The hub of a decorative wooden wheel needs a bright face behind the bracket that carries its bell. The wheel lives indoors and gets polished by hand.

Take the hub's centre as datum, with y upward. The hub's front is a flat wooden circle, 78 mm across. The bracket's foot sits on top of your part and is held by three 3.5 mm wood screws through 4 mm holes: at x = 12.5 and -12.5 mm with y = 12.5 mm, and at x = 0, y = -17 mm. Its lower point presses with up to 120 N near y = -25 mm.

When the bell is knocked inward, its skirt must land on the wooden edge of the hub and not on this part. Quantity: 1,000 a year.

A flat face clamped under a foot needs no strength of its own, only a clean edge and holes that line up. It is a disc of C260 brass sheet, 0.8 mm thick, cut by a flat profile with no bending.

At 76 mm across it stops 1 mm short of the hub's edge all round. The bell's skirt then meets the wood first, and the thin edge isn't knocked up.

The three screw holes are 4.5 mm, wider than the foot's 4 mm holes. A small error in the hub's pilots therefore doesn't make the screws bind in the sheet. The foot covers all three, so the extra width never shows. The screws through the foot hold the disc as well, so it needs no fixings of its own.

CAD program (CadQuery, mm):

```python
"""Hub disc."""

import cadquery as cq

DISC_D, DISC_T, DISC_HOLE = 76, 0.8, 4.5
TOP_SCREWS = [(-12.5, 12.5), (12.5, 12.5)]
TIP_SCREW = (0, -17)  # round-headed, as the bracket's forked end, which holds the bell, overhangs it and lets no countersink past; driven through the fork by a 5 mm blade before the bell is hung
FOOT_SCREWS = [*TOP_SCREWS, TIP_SCREW]

result = (
    cq.Workplane("XY")
    .circle(DISC_D / 2)
    .pushPoints(FOOT_SCREWS)
    .circle(DISC_HOLE / 2)
    .extrude(DISC_T)
)
```
